- Supports the free side of a robot's wrist in the forearm's cheek, opposite the reducer.
- Datum: the cheek's outer face. Depths are measured inward.
- Cheek: 42 mm bore with an O-ring seat at its mouth, and six M3 threads on a 49 mm circle.
- Bearing: 25 × 37 × 7 mm, from 4.5 to 11.5 mm deep. Its outer ring is held here, and its inner ring floats on the wrist.
- A 42 mm lip seal in the wrist runs on this part, from 9 to 13 mm deep, while the wrist swings ±120°.
- Screw heads on the wrist begin 14.85 mm deep.
- A 25 mm tube and a drive shaft pass out through the middle. A belt crosses 5 mm outside the datum.
- Radial load: 18 N m over a 63.5 mm bearing spacing, about 285 N.
- Coolant outside. 500 a year.

One turned piece can be the bearing's housing, the seal's track and the lid. It is 6061-T6, turned in two chuckings and drilled in a jig. Hard anodising gives the seal a surface that aluminium alone wouldn't. The sizes below hold after it. A film 0.03 mm thick adds about 0.03 mm to the spigot's diameter and takes as much off the bearing's seat, so these are turned to 41.93 and 37.01 mm.

The spigot is 41.96 mm across, so it pushes into the 42 mm bore by hand. It reaches 14.3 mm deep. That takes it right through the seal and leaves 0.55 mm to the screw heads beyond.

The bearing's seat is 36.98 mm, a 0.02 mm press on the outer ring, with a shoulder 4.5 mm deep. About 2.5 mm of wall remains round it, ample for 285 N.

The flange is 55 mm across and 4 mm thick, which keeps it 1 mm under the belt. A 34 mm opening lets the tube and shaft out. The six screws match the cheek's 49 mm circle.

The part in CadQuery (millimetres):

```python
"""Bearing cap. z = 0 is the cheek's outer face and z points outward, so depths in the cheek are negative."""

import cadquery as cq

LEAD = 0.5  # lead-in chamfers
SLIP = 0.04  # comes off a spigot or shaft that is pushed in by hand
PRESS = 0.02
CLEARANCE = {3: 3.4, 4: 4.5, 5: 5.5, 6: 6.6, 10: 11}
BUTTON = {3: (5.7, 1.65, 2), 4: (7.6, 2.2, 2.5)}  # head, its height, key
CUP_14 = dict(flange_d=55, flange=4, circle=49, screws=6, screw=3, body_d=42, body=19)
BEARING_J5 = (25, 37, 7)

CARTRIDGE_FLANGE = 2.5
CARTRIDGE_SHOULDER = 7.5
CAP_NOSE = CARTRIDGE_FLANGE + BUTTON[3][1] + 0.55 - CUP_14["body"]  # reaches right through the J5 seal
CAP_SHOULDER = CARTRIDGE_SHOULDER + BEARING_J5[2] - CUP_14["body"]
CAP_SECTION = [
    ((BEARING_J5[1] - PRESS) / 2, CAP_NOSE),
    ((CUP_14["body_d"] - SLIP) / 2, CAP_NOSE),
    ((CUP_14["body_d"] - SLIP) / 2, 0),
    (CUP_14["flange_d"] / 2, 0),
    (CUP_14["flange_d"] / 2, CUP_14["flange"]),
    (17, CUP_14["flange"]),
    (17, CAP_SHOULDER),
    ((BEARING_J5[1] - PRESS) / 2, CAP_SHOULDER),
]

result = (
    cq.Workplane("XZ")
    .polyline(CAP_SECTION)
    .close()
    .revolve(360, (0, 0), (0, 1))
    .edges("<Z")
    .chamfer(LEAD)
    .edges(">Z")
    .chamfer(0.3)
    .faces(">Z")
    .workplane(origin=(0, 0, 0))
    .polarArray(CUP_14["circle"] / 2, 0, 360, CUP_14["screws"])
    .hole(CLEARANCE[CUP_14["screw"]])
)
```
